We need the lid of a multirotor's body: the upper of two plates, 51.6 mm apart, with the arms between them. Measure from the aircraft's centre, x to the right when you face its nose, y rearward, mirrored in x unless noted.

- M4 arm pivots, nuts on top: (120.1,-198.3), (72.9,171).
- M4 lock bolts: (162.1,-222.5), (150,215.5). The customer removes them from below with one tool.
- M3 spacers, 6 across: (107.1,-175.7), (116.7,181.2), (59.9,214), (66,-142), (72,60), (0,-200), (0,216).
- M3 arm stops: (150.8,-231).
- M3 leg mounts: (69,-17.5), (69,-2.5).
- M3 antenna mast: (8.5,62).
- One 6.35 mm threaded antenna: (32,215), at +x only.
- Tail panel, 2.5 thick: tabs 10 wide at (46,222.8).

Electronics under y -45 to 25 need air. Each front lock pushes up with 150 N, and a leg brings 136 N in-plane. Dry outdoor use; 150 a year.

The lock bolts must come out from below with one tool, so their nuts have to stay in the plate. I give them 5.4 mm holes for press-in nuts, drilled after cutting so that the nuts hold. The pivots get drilled 4.2 mm holes.

The plate is 1.5 mm 6061-T6, laser cut and anodised. It carries the arms and legs but little else, and the sheet works mostly in its own plane.

The outline spreads to 373 mm at the front and 331 at the rear, round the arm bolts, and is 150 at the waist. From y -131 to -45 it narrows to a neck 76 wide with a 38 x 50 window, which leaves a 19 mm rail on each side. Twenty more windows lighten the rest. Over and around the electronics, 23 slots 4.5 wide let air through and leave the sheet joined between them.

The model, in build123d:

```python
"""Top plate."""

import math
from build123d import *

CLEAR = {2: 2.4, 2.5: 2.9, 3: 3.4, 4: 4.5}  # clearance holes
SPAN = 610
SWEEP = 30  # of the arms, from x
ARM_W = 20
FRONT_LOCK = 165
FRONT_PIVOT = 213.5
REAR_LOCK = 179
REAR_PIVOT = 268
REAR_FOLD = 60
BOLT_HOLE = 4.2
PRESS_NUT_HOLE = 5.4
SHEET = 2.5
DECK_T = 1.5
NOSE, TAIL = (0, -218), (0, 229)
FRONT_HORN, REAR_HORN = [(176, -243), (187, -215)], [(166, 210), (153, 242)]
FRONT_FLANK = [(125, -176), (93, -137)]  # through the first point to the second
FRONT_WAIST, REAR_WAIST, REAR_FLANK = [(79, -80), (75, 0)], [(78, 60), (89, 112)], (118, 170)
NECK = [(74, -131), (38, -131), (38, -45), (74, -45), (80, -32), (75, -6)]  # the top plate's notch and the bump behind it
CORNER_R = 2
LADDER = [
    [(32, -187), (103, -187), (90, -168), (32, -168)],
    [(4, -187), (17, -187), (17, -168), (4, -168)],
    [(32, -152), (58, -152), (58, -142), (32, -142)],
    [(4, -152), (17, -152), (17, -142), (4, -142)],
    [(31, -30), (61, -30), (61, 8), (31, 8)],
    [(31, 33), (62, 33), (66, 86), (31, 86)],
    [(31, 112), (70, 112), (70, 146), (55, 156), (55, 168), (31, 168)],
    [(5, 152), (16, 152), (16, 168), (5, 168)],
    [(31, 188), (50, 188), (65, 206), (31, 206)],
    [(5, 188), (16, 188), (16, 206), (5, 206)],
]
FLOOR_WINDOW = [(31, -110), (61, -110), (61, -50), (31, -50)]
NECK_WINDOW = (-100, 38, 50)  # y, width, length
VENT_W = 4.5
VENTS = [((0, -44), (0, -19)), ((-21, -53), (21, -53)), ((-15, -62), (15, -62))]
VENT_PAIRS = [((7, -43), (12, -38)), ((7, -22), (12, -17)), ((8, -31), (12, -31)), ((19, -43), (22, -43)), ((19, -33), (22, -33)), ((18, -14), (19, -14)), ((5, -5), (15, -5)), ((5, 3), (12, 3)), ((7, 14), (12, 14)), ((7, 42), (12, 42))]
SPACER_D = 6
TAIL_PANEL, TAIL_TABS, TAIL_TAB = (116, 221.5), 92, 10  # width and y; pitch and width of its tabs
STOP_PLAY = 0.03
STOP_LEVER = 43
SIDE_SPACERS, END_SPACERS = [(66, -142), (72, 60)], [(0, -200), (0, 216)]
LEG_AT = (69, -10)
LEG_SCREWS = 15
PUCK_Y = 62
FOOT_SCREWS = 17
ANTENNA_AT = (32, 215)


def polar(r, angle, origin=(0, 0)):
    return (origin[0] + r * math.cos(math.radians(angle)), origin[1] + r * math.sin(math.radians(angle)))


def both_sides(points):
    return [(side * x, y) for x, y in points for side in (-1, 1)]


def on_arm(along, front):
    """A place on a right arm's middle line, in plan."""
    return polar(along, 180 - SWEEP if front else 180 + SWEEP, (SPAN / 2, -SPAN / 2 if front else SPAN / 2))


def fold_stop(pivot, stub_heading):
    """At a front root, one spacer meets the stub when the arm is spread and the arm's side when it is folded."""
    half = (stub_heading - 90) / 2
    return polar((ARM_W / 2 + SPACER_D / 2 + STOP_PLAY) / math.sin(math.radians(half)), 90 + half, pivot)


def side_stop(pivot, heading, side):
    """A spacer that meets the arm's left or right side when the arm has this heading."""
    return polar(ARM_W / 2 + SPACER_D / 2 + STOP_PLAY, heading + 90 * side, polar(STOP_LEVER, heading, pivot))


RIGHT_PIVOTS = [on_arm(FRONT_PIVOT, True), on_arm(REAR_PIVOT, False)]
PIVOTS = both_sides(RIGHT_PIVOTS)
LOCKS = both_sides([on_arm(FRONT_LOCK, True), on_arm(REAR_LOCK, False)])
SPACERS = both_sides([fold_stop(RIGHT_PIVOTS[0], 180 - SWEEP), side_stop(RIGHT_PIVOTS[1], SWEEP, -1), side_stop(RIGHT_PIVOTS[1], SWEEP + REAR_FOLD, 1), *SIDE_SPACERS]) + END_SPACERS
FRONT_STOPS = both_sides([side_stop(RIGHT_PIVOTS[0], -SWEEP, -1)])
MAST_SCREWS = both_sides([(FOOT_SCREWS / 2, 0)])
LEG_HOLES = both_sides([(LEG_AT[0], LEG_AT[1] + side * LEG_SCREWS / 2) for side in (-1, 1)])


def plate_sketch(notched):
    """The hourglass outline with its ladder of windows."""
    with BuildSketch() as plate:
        with BuildLine():
            ThreePointArc((-FRONT_HORN[0][0], FRONT_HORN[0][1]), NOSE, FRONT_HORN[0])
            ThreePointArc((-REAR_HORN[1][0], REAR_HORN[1][1]), TAIL, REAR_HORN[1])
            with BuildLine() as side:
                Line(*FRONT_HORN)
                ThreePointArc(FRONT_HORN[1], *FRONT_FLANK)
                if notched:
                    FilletPolyline(FRONT_FLANK[1], *NECK, FRONT_WAIST[1], radius=3)
                else:
                    ThreePointArc(FRONT_FLANK[1], *FRONT_WAIST)
                ThreePointArc(FRONT_WAIST[1], *REAR_WAIST)
                ThreePointArc(REAR_WAIST[1], REAR_FLANK, REAR_HORN[0])
                Line(*REAR_HORN)
            mirror(side.line, Plane.YZ)
        make_face()
        fillet([v for v in plate.vertices() if abs(v.X) > 150], CORNER_R)
        with BuildSketch(mode=Mode.SUBTRACT) as windows:
            for corners in LADDER if notched else [*LADDER, FLOOR_WINDOW]:
                Polygon(*corners, align=None)
            fillet(windows.vertices(), CORNER_R)
            mirror(about=Plane.YZ)
        with Locations(*both_sides([(TAIL_TABS / 2, TAIL_PANEL[1] + SHEET / 2)])):
            SlotCenterToCenter(TAIL_TAB, SHEET + 0.2, mode=Mode.SUBTRACT)
        with Locations(*SPACERS, *LEG_HOLES):
            Circle(CLEAR[3] / 2, mode=Mode.SUBTRACT)
        with Locations(*PIVOTS):
            Circle(BOLT_HOLE / 2, mode=Mode.SUBTRACT)
    return plate.sketch


with BuildPart() as plate:
    extrude(plate_sketch(True), DECK_T, dir=(0, 0, 1))
    with BuildSketch():
        with Locations((0, NECK_WINDOW[0])):
            RectangleRounded(*NECK_WINDOW[1:], CORNER_R)
        for start, end in VENTS + VENT_PAIRS + [((-a[0], a[1]), (-b[0], b[1])) for a, b in VENT_PAIRS]:
            SlotCenterPoint((Vector(start) + Vector(end)) / 2, end, VENT_W)
    extrude(amount=DECK_T, mode=Mode.SUBTRACT)
    with Locations(*LOCKS):
        Hole(PRESS_NUT_HOLE / 2)
    with Locations(*[(x, PUCK_Y) for x, _ in MAST_SCREWS], *FRONT_STOPS):
        Hole(CLEAR[3] / 2)
    with Locations(ANTENNA_AT):
        Hole(6.5 / 2)

result = plate.part
```
